Inside a closed, dry motor box we have to hold two gear motors by their front faces, one mount each, 20,000 a year. The motor with its mount is lowered into the box from above, and the box's cover then keeps the mount from rising.

Datum: the motor's shaft axis and front face. The face has a centring boss of 22 mm, 2.5 mm high, and four M3 threads on a 28 mm circle, to be placed above, below and at both sides of the shaft. The motor weighs 0.41 kg, is 97 mm long and gives up to 3 N m in both directions.

The box's floor is 24 mm below the axis and the cover's ribs 25 mm above. The side walls are 34.1 mm from the axis at the floor and 35 mm at the top. Ribs on them form upright slots beyond 31 mm from the axis, 3.2 mm wide at the floor and 4 mm near the top.

The box already offers slots on both sides, so the mount can be a flat plate that drops in and needs no screws to the box. It spans nearly wall to wall, and 3 N m of motor torque becomes a pair of forces of only 3 / 0.068 = 44 N at its edges.

The plate is 3 mm of nylon with 30% glass. The air is dry, so nylon's swelling does not matter, and it stays stiff beside a warm motor. The slots widen upward, so the outer edges are wedged to match, from 3 mm at the foot to 3.9 at the top. The mount goes in loosely and ends up with little play. Chamfered lower corners help it past the rounded floor.

It is 48.9 mm high, 0.1 less than the room under the cover. The centre hole of 22.1 mm locates the motor. Between it and the screw holes only 1.2 mm remains, which the motor's pattern dictates.

The model, in build123d:

```python
"""Motor mount. It stands on the floor of the box, with its origin on the motor's face; its wedged edges fill the drafted slots."""

import math
from build123d import *

THICK = 3
DRAFT = 1
CLEAR = {2.9: 3.2, 3: 3.4, 3.5: 3.9, 4: 4.5, 4.2: 4.6, 5.5: 6}
MODULE = 2
PINION_T = 17
BRUSH_IDLER_T, STEP_UP_T, BRUSH_T = 17, 31, 13  # teeth of gears outside the box, which set the height of the motor's shaft
BRUSH_MODULE = 1.5
BRUSH_Z = 33
BRUSH_IDLER_Z = BRUSH_Z + BRUSH_MODULE * (STEP_UP_T + BRUSH_T) / 2
DRIVE_Z = BRUSH_IDLER_Z + MODULE * (BRUSH_IDLER_T + PINION_T) / 2
BOX = (139, 38, 14)
BOX_FLOOR = 73
BOX_JOINT = 125
GEARMOTOR_PCD = 28
GEARMOTOR_BOSS = 22


def slope(angle):
    return math.tan(math.radians(angle))


def polar(r, angle):
    return r * math.cos(angle), r * math.sin(angle)


def box(x0, x1, y0, y1, z0, z1):
    return Solid.make_box(abs(x1 - x0), abs(y1 - y0), abs(z1 - z0), Plane((min(x0, x1), min(y0, y1), min(z0, z1))))


def post(d, root, tip, at=(0, 0), draft=DRAFT, plane=Plane.XY):
    """A round boss or core pin along the plane's normal: d across at its tip, wider at its root."""
    base = Plane(plane.from_local_coords((*at, root)), z_dir=plane.z_dir * math.copysign(1, tip - root))
    high = abs(tip - root)
    return Solid.make_cone(d / 2 + high * slope(draft), d / 2, high, base) if draft else Solid.make_cylinder(d / 2, high, base)


def hole(d, start, end, at=(0, 0), plane=Plane.XY):
    return post(d, start, end, at, 0, plane)


def prism(points, start, end, plane):
    with BuildPart() as part:
        with BuildSketch(plane.offset(start)):
            Polygon(*points, align=None)
        extrude(amount=end - start, dir=plane.z_dir)
    return part.solid()


def gearmotor_screws():
    return [polar(GEARMOTOR_PCD / 2, k * math.pi / 2) for k in range(4)]


low, high = BOX_FLOOR + THICK - DRIVE_Z, BOX_JOINT - 0.1 - DRIVE_Z
half = lambda v: BOX[1] - THICK - 0.15 - (high - v) * slope(DRAFT)
wedge = (high - low) * slope(0.5)
with BuildPart() as mount:
    with BuildSketch() as face:
        Polygon((-half(low), low), (half(low), low), (half(high), high), (-half(high), high), align=None)
        chamfer(face.vertices().group_by(Axis.Y)[0], 2)
    extrude(amount=THICK + 2 * wedge, both=True)
    with BuildPart(mode=Mode.INTERSECT):
        add(box(-40, 40, low, high, 0, THICK))
        add([prism([(low, 0), (high, -wedge), (high, THICK + wedge), (low, THICK)], s * (BOX[1] - 8), s * 40, Plane.YZ) for s in (-1, 1)])
    add([hole(GEARMOTOR_BOSS + 0.1, -1, THICK + 1), *[hole(CLEAR[3], -1, THICK + 1, at) for at in gearmotor_screws()]], mode=Mode.SUBTRACT)

result = mount.part
```
